- Pivot between a crank and the tie rod of a mower's height adjustment.
- Datum: the crank's far face; distances run along the pin's axis.
- Crank: steel plate from 0 to 5 mm, with a 10.2 mm hole. The pin is fixed in it for good.
- Tie rod: 5 mm thick with a 12.2 mm bore, next to the crank. It must turn freely, with 0.3 mm of play on each side.
- The rod must come off with hand tools; an M8 washer, 1.6 mm thick, and an M8 lock nut, 9.2 mm high, are to hand.
- Load: 264 N across the pin, from the rod.
- Turns 47.5 degrees, a few times a day at most. Wet and dirty.
- 40 a year.

The nut must be tight while the rod stays free, so the pin has a shoulder for the washer. The journal runs from 5 to 10.6 mm: 5 mm of rod plus twice 0.3 mm of play. The lock nut clamps the washer to its end and never touches the rod.

The journal is 11.9 mm in the 12.2 mm bore. Pressure is 264 / (5 × 11.9) = 4.4 MPa, low enough for slow hand movement in dirt.

Behind it, a 10 mm spigot fills the crank's 5 mm plate. The step between the two seats on the plate and sets the depth before welding. The M8 thread is 13 mm long, so it stands 2 mm out of washer and nut; a relief lets the thread finish at the shoulder.

It is turned from S235 bar, which welds well, with the spigot in a second set-up. It is welded in bare, at the crank's far face, where the bead is clear of the rod, and then zinc plated together with the crank: zinc in the weld would give off harmful fumes and leave pores.

The part in CadQuery (millimetres):

```python
"""Rod pin."""

import cadquery as cq

RELIEF = {5: (3.8, 1.5), 8: (6.3, 2), 12: (9.5, 2.65)}  # diameter and width behind a thread
LEAD_IN = 0.5
CRANK_T = 5
PIN_FIT = 11.9
PIN_SPIGOT = 10
PIN_THREAD_L = 13
END_PLAY = 0.3


def turned(corners):
    """Revolves a half section of (radius, z) corners about z."""
    return cq.Workplane("XZ").polyline(corners).close().revolve(360, (0, 0), (0, 1))


def threaded_end(d, shoulder, length):
    """Corners of a thread with its relief and chamfer, up to the axis."""
    (neck, width), end = RELIEF[d], shoulder + length
    return [
        (neck / 2, shoulder),
        (neck / 2, shoulder + width),
        (d / 2, shoulder + width),
        (d / 2, end - (d - neck) / 2),
        (neck / 2, end),
        (0, end),
    ]


ROD_SHOULDER = 2 * CRANK_T + 2 * END_PLAY


def crank_pin(shoulder):
    """A lock nut, drawn to 6 N m, clamps a washer to its shoulder; the eye behind the washer runs free."""
    spigot, r = PIN_SPIGOT / 2, PIN_FIT / 2
    return turned([
        (0, 0),
        (spigot - LEAD_IN, 0),
        (spigot, LEAD_IN),
        (spigot, CRANK_T),
        (r, CRANK_T),
        (r, shoulder - LEAD_IN),
        (r - LEAD_IN, shoulder),
        *threaded_end(8, shoulder, PIN_THREAD_L),
    ])


result = crank_pin(ROD_SHOULDER)
```
